Behind the nose of a floor robot sits a sensor that throws a laser line and reads it back. This part closes the bumper's opening in front of it, flush outside, without bending that line.

Heights are from the floor, distances ahead from the body's upright axis. The bumper's wall is 2.8 mm thick. Its outer radius is 164.7 mm at height 78 and 166.3 at 46, and flares to 168.8 at 37, where the wall has thickened to 4.1 mm. The opening is 97 mm wide, from height 37 to 75.5, cut straight ahead, with upper corners of 11 mm radius. Laser and receiver, 8 mm across, lie on the centre line at heights 54.5 and 44, with their faces 154 mm ahead. Two infrared eyes sit 32 mm to each side at height 52.

The window rides on the bumper, which moves back 4 mm in a knock. It must stay put and hide what is behind it. 100,000 a year.

Polycarbonate takes the knocks and moulds clear. I tint it dark to hide the sensors, with a dye that must pass infrared.

The body follows the bumper's curve and flare, and stands in the opening with 0.15 mm of play a side, a little more toward the front for draft. A 1.1 mm flange lies behind the bumper's wall. It overlaps the opening by 2 mm at the sides and top, and gives a place to weld from inside. A knock on the window itself pulls on that weld, which has to be tested. The flange stops at height 45, just into the flare.

A curved wall would act as a lens on the laser line. In the middle I therefore sink a flat pane, 24 mm wide and reaching up to height 60. It is 2 mm thick, with its back 162 mm ahead of the axis. With the bumper pushed in, 4 mm still remain to the lenses.

CAD program (FreeCAD, mm):

```python
"""Front window."""

import math

import FreeCAD as App
import Part
from FreeCAD import Vector

SKIN_WALL = 2.8
RIB_DRAFT = 0.6  # the edges that stand in the bumper's opening
SKIN_R, SKIN_Z, LEAN = 164.6, 80, 0.05  # the side wall's radius at one height, and its growth per mm downward
DECK_TOP = 78
STRIP_TOP = 36
STRIP_R = 167
WINDOW_W, WINDOW_LOW, WINDOW_TOP, WINDOW_CORNER = 97, 37, 75.5, 11
PANE_W, PANE_TOP = 24, 60


def skin(z):
    """The side wall's radius at a height."""
    return SKIN_R + (SKIN_Z - z) * LEAN


def outline(half, low, top, r, y):
    """An upright outline at y, with square corners below and round ones above."""
    k = r * math.sqrt(0.5)
    x, z = half - r, top - r  # the centre of the right corner
    points = [Vector(-x, y, top), Vector(-half, y, z), Vector(-half, y, low),
              Vector(half, y, low), Vector(half, y, z), Vector(x, y, top)]
    return Part.Wire([
        Part.Arc(points[0], Vector(-x - k, y, z + k), points[1]).toShape(),
        Part.LineSegment(points[1], points[2]).toShape(),
        Part.LineSegment(points[2], points[3]).toShape(),
        Part.LineSegment(points[3], points[4]).toShape(),
        Part.Arc(points[4], Vector(x + k, y, z + k), points[5]).toShape(),
        Part.LineSegment(points[5], points[0]).toShape(),
    ])


def drafted(half, low, top, r, y0, y1, draft=0):
    """The outline at y0, drawn to y1 and narrowing on the way."""
    start = outline(half, low, top, r, y0)
    if not draft:
        return Part.Face(start).extrude(Vector(0, y1 - y0, 0))
    d = abs(y1 - y0) * math.tan(math.radians(draft))
    return Part.makeLoft([start, outline(half - d, low + d, top - d, r - d, y1)], True, True)


def revolved(wire):
    """A profile in the YZ plane turned about z."""
    return Part.Face(wire).revolve(Vector(0, 0, 0), Vector(0, 0, 1), 360)


def wall_layer(outer, inner, z0, z1):
    """A layer of the side wall, between two insets from its face."""
    return revolved(Part.makePolygon([
        Vector(0, skin(z0) - inner, z0),
        Vector(0, skin(z0) - outer, z0),
        Vector(0, skin(z1) - outer, z1),
        Vector(0, skin(z1) - inner, z1),
        Vector(0, skin(z0) - inner, z0),
    ]))


def window_plug():
    """The part of the front window that stands in the bumper's opening."""
    return drafted(WINDOW_W / 2 - 0.15, WINDOW_LOW + 0.15, WINDOW_TOP - 0.15, WINDOW_CORNER - 0.15, -154, -175, RIB_DRAFT)


FLARE_Z = 46

flare_low = Vector(0, STRIP_R + 1.78, WINDOW_LOW)
flare_top = Vector(0, skin(FLARE_Z), FLARE_Z)
flare = Part.Arc(flare_low, Vector(0, skin(41) + 0.75, 41), flare_top).toShape()
sides = Part.makePolygon([
    flare_top,
    Vector(0, skin(DECK_TOP), DECK_TOP),
    Vector(0, skin(DECK_TOP) - SKIN_WALL, DECK_TOP),
    Vector(0, skin(FLARE_Z - 2) - SKIN_WALL, FLARE_Z - 2),
    Vector(0, skin(STRIP_TOP) - SKIN_WALL + 0.6, STRIP_TOP),
    Vector(0, STRIP_R + 1.8, STRIP_TOP),
    flare_low,
])
window = revolved(Part.Wire([flare] + sides.Edges)).common(window_plug())

# flange behind the bumper's wall
flange = drafted(WINDOW_W / 2 + 2, FLARE_Z - 1, WINDOW_TOP + 2, WINDOW_CORNER + 2, -150, -175)
flange = flange.cut(drafted(WINDOW_W / 2 - 2.5, WINDOW_LOW + 2.5, WINDOW_TOP - 2.5, WINDOW_CORNER - 2.5, -149, -176))
flange = wall_layer(SKIN_WALL, SKIN_WALL + 1.1, STRIP_TOP, DECK_TOP).common(flange)
window = window.fuse(flange).removeSplitter()

# the flat, sunk pane of the line laser
pane = drafted(PANE_W / 2 + 1.4, WINDOW_LOW + 0.15, PANE_TOP + 1.4, 3 + 1.4, -164.6, -162)
window = window.fuse(pane).removeSplitter()
window = window.cut(drafted(PANE_W / 2 + 0.8, WINDOW_LOW - 10, PANE_TOP + 0.8, 3 + 0.8, -170, -164, 8))

result = window.removeSplitter()
Part.show(result)
```
